Floor contact for a rigid metal sole worn under a shoe, bonded to the sole's flat underside. Twenty pairs a year; left and right soles are mirror images.

Datum is the point below the ankle joint, which stands outside the shoe. The sole runs from 165 mm ahead to 66 behind, and from 143 to 27 inboard. A wing under the joint reaches 44 outboard, between 46 ahead and 29 behind.

Two straps, 25 wide and 1.5 thick, cross flat under the sole from 134 to 36 inboard, centred 72 and 135 ahead. Button heads also stand below it. Two M4 heads are 134 inboard, 12 ahead and 12 behind. One M5 head, 9.5 across and 2.75 high, is 16 outboard and 25.5 ahead. Neither straps nor screws may touch the ground. A step brings 1.6 kN through the ankle joint, on wet or gritty floors.

I cut this from 5 mm rubber sheet. The tallest thing under the sole is the 2.75 mm screw head. Sheet of 3 mm clears it by only 0.25 mm, and that much wear puts steel on the floor, right by the strut. New, 5 mm holds the head 2.25 mm off the ground and the straps 3.5 mm. The thicker sheet lifts shoe and ankle joint alike, so no other piece changes.

Left smooth, the rubber traps water under it and can slide on a wet floor. So grooves 2 mm deep and 3 mm wide run across the floor side every 10 mm, open at the tread's edges. Renewed when the grooves are down to 1 mm, the tread still holds the screw head 1.25 mm off the ground.

The outline follows the sole, wing included, because the strut's load comes down on the wing. Rounded corners give a shoe's edge less to peel.

Two windows, 102 × 28 mm, let the straps lie against the metal. They leave 7 mm of rubber along each side, so the tread stays one piece and bonds all round. Three 10.5 mm holes clear the screw heads; one size suits both M4 and M5.

The sheet is plain on both faces, so the same blank turned over fits the other foot; the grooves are cut once its floor side is chosen. The program draws the left tread, floor side down; the right one is its mirror image. A flat outline needs no mould.

CAD program (FreeCAD, mm):

```python
"""Tread."""

import FreeCAD as App
import Part
from FreeCAD import Vector
from math import sin, tan

TREAD_T = 5                                   # the tallest screw head under the sole is 2.75
GROOVE_D, GROOVE_W, GROOVES_Y = 2, 3, range(-154, 60, 10)   # placed to leave no thin rib beside the strap windows
SHOE_X = -85
SHOE_HALF = 49
INSTEP_Y = -72
TOE_Y = -135
SOLE_IN, SOLE_OUT, WING_X = SHOE_X - SHOE_HALF - 9, SHOE_X + SHOE_HALF + 9, 44
SOLE_FRONT, SOLE_BACK = -165, 66              # it runs on past the ball of the foot, and stays flat on the floor while the wearer's heel rises
HINGE_SCREWS = [(SOLE_IN + 9, y) for y in (-12, 12)]
WIRE_X, WIRE_Y = 16, -25.5
STRAP_W = 25


def outline(corners):
    """A face through corners (u, v, radius)."""
    spots, ends, edges = [Vector(u, v, 0) for u, v, r in corners], [], []
    for k, (u, v, r) in enumerate(corners):
        at = spots[k]
        back, on = (spots[k - 1] - at).normalize(), (spots[(k + 1) % len(spots)] - at).normalize()
        half = back.getAngle(on) / 2
        ends.append((at + back * (r / tan(half)), at + (back + on).normalize() * (r / sin(half) - r), at + on * (r / tan(half))))
    for (first, middle, last), following in zip(ends, ends[1:] + ends[:1]):
        edges.append(Part.Arc(first, middle, last).toShape())
        edges.append(Part.LineSegment(last, following[0]).toShape())
    return Part.Face(Part.Wire(edges))


def slab(corners, a, b):
    """Extrudes an outline from z = a to z = b."""
    return outline(corners).translated(Vector(0, 0, a)).extrude(Vector(0, 0, b - a))


def rounded(u, v, r):
    return [(u[0], v[0], r), (u[1], v[0], r), (u[1], v[1], r), (u[0], v[1], r)]


SOLE_OUTLINE = [(SOLE_IN, SOLE_FRONT, 16), (SOLE_OUT, SOLE_FRONT, 16), (SOLE_OUT, -54, 10), (WING_X, -46, 14), (WING_X, 29, 14), (SOLE_OUT, 34, 10), (SOLE_OUT, SOLE_BACK, 20), (SOLE_IN, SOLE_BACK, 24)]
STRAP_SLOTS = [(y - STRAP_W / 2 - 1.5, y + STRAP_W / 2 + 1.5) for y in (INSTEP_Y, TOE_Y)]

part = slab(SOLE_OUTLINE, -TREAD_T / 2, TREAD_T / 2)
for slot in STRAP_SLOTS:
    part = part.cut(slab(rounded((SHOE_X - SHOE_HALF - 2, SHOE_X + SHOE_HALF + 2), slot, 1), -TREAD_T, TREAD_T))
for x, y in [*HINGE_SCREWS, (WIRE_X, WIRE_Y)]:
    part = part.cut(Part.makeCylinder(5.25, 2 * TREAD_T, Vector(x, y, -TREAD_T)))
for y in GROOVES_Y:                           # in the left tread's floor side
    part = part.cut(Part.makeBox(WING_X - SOLE_IN + 2, GROOVE_W, GROOVE_D + TREAD_T / 2, Vector(SOLE_IN - 1, y - GROOVE_W / 2, -TREAD_T)))

result = part
Part.show(result)
```
